Please design the wheel body for a parcel robot. It serves driven and free wheels alike, 200 a year. The datum is the wheel's middle plane, with outward positive.

- **Tyre:** rubber, 104 mm bore, 40 mm wide, centred, bonded on.
- **Outer bearing:** 12 × 28 × 8, from +11 to +19. Its outer ring turns under load. A 19 × 3 lip seal lies outside it.
- **Motor magnet ring:** 91.94 mm outside, from −15 to +5, bonded in. It passes on up to 8 N m.
- **Brake disc:** 85.9 mm outside, 56 inside, from +15 to +18, bonded in. It passes on 4 N m of braking. The fixed brake fills the space around the bearing to within 1 mm of a 34 mm circle.
- **Cover:** closes the inner side at −18 with a 91.96 mm spigot, 3 mm long, and six M3 screws on a 98 mm circle. An 89.5 × 1.5 O-ring in a groove round the spigot seals against the wheel body's bore.

A sill strike puts about 1 kN on the wheel. Water must stay out.

Bearing seat, magnet bore and tyre seat must run true to each other, so this is a turned part. 6061-T6 aluminium keeps the wheel light and cuts cleanly.

The rim is 104 mm outside and 92 mm inside. Its 6 mm wall leaves 1.5 mm on each side of the M3 threads, which are 8 mm deep. The magnet ring slides in from the open side and stops on a shoulder at +5, where the bore steps down to 86 mm. That smaller bore then centres the brake disc against the end wall.

The end wall is 3 mm thick. A 34 mm boss reaches inward from it round the bearing, and the ring-shaped recess about the boss leaves the brake its room.

The bearing seat is 27.99 mm, a light press, since a loose ring would creep as it turns under load. The seal's 19 mm bore forms the shoulder behind the bearing. Lead-ins of 0.5 mm start the bearing, ring and tyre straight.

The part in CadQuery (millimetres):

```python
"""Hub shell."""

import cadquery as cq

LEAD_IN = 0.5
HUB_D, HUB_HALF, HUB_WALL = 104, 21, 3
HUB_BORE = 92
HUB_BOSS_D = 34
HUB_IN, HUB_OUT = HUB_HALF - HUB_WALL, HUB_HALF + 1
HUB_SCREW_R, HUB_SCREWS, HUB_THREAD = 49, 6, 8
COVER_RECESS_D = 86
BEARING_D = 28
BEARING_W = 8
SEAT_R = (BEARING_D - 0.01) / 2  # M7: the outer rings turn under load
SEAL_D, SEAL_W = 19, 3  # lip seal 12 x 19 x 3
SEAT_Z = HUB_OUT - SEAL_W - BEARING_W
STACK = (-15, 5)


def turned(profile):
    """Revolves (radius, z) points about Z."""
    return cq.Workplane("XZ").polyline(profile).close().revolve(360, (0, 0, 0), (0, 1, 0))


HUB_SEAT = [(SEAT_R + LEAD_IN, SEAT_Z), (SEAT_R, SEAT_Z + LEAD_IN), (SEAT_R, SEAT_Z + BEARING_W), (SEAL_D / 2, SEAT_Z + BEARING_W), (SEAL_D / 2, HUB_OUT)]
HUB_FACE = [(HUB_BOSS_D / 2, HUB_OUT), (HUB_BOSS_D / 2 + 1, HUB_HALF)]
SHELL_BORE = [(HUB_BORE / 2 + LEAD_IN, -HUB_IN), (HUB_BORE / 2, LEAD_IN - HUB_IN), (HUB_BORE / 2, STACK[1]),  # the magnet ring stops on this shoulder
              (COVER_RECESS_D / 2 + LEAD_IN, STACK[1]), (COVER_RECESS_D / 2, STACK[1] + LEAD_IN), (COVER_RECESS_D / 2, SEAT_Z)]
SHELL_RIM = [(HUB_D / 2 - LEAD_IN, HUB_HALF), (HUB_D / 2, HUB_HALF - LEAD_IN), (HUB_D / 2, -HUB_IN)]


def hub_recess():
    """Room for the brake, round the bearing boss."""
    return (
        cq.Workplane("XY", origin=(0, 0, SEAT_Z))
        .circle(COVER_RECESS_D / 2)
        .circle(HUB_BOSS_D / 2)
        .extrude(HUB_IN - SEAT_Z)
    )


screw_holes = (
    cq.Workplane("XY", origin=(0, 0, -HUB_IN))
    .polarArray(HUB_SCREW_R, 0, 360, HUB_SCREWS)
    .circle(3 / 2)
    .extrude(HUB_THREAD)
)

shell = (
    turned(SHELL_BORE + HUB_SEAT + HUB_FACE + SHELL_RIM)
    .cut(hub_recess())
    .cut(screw_holes)
)

result = shell
```
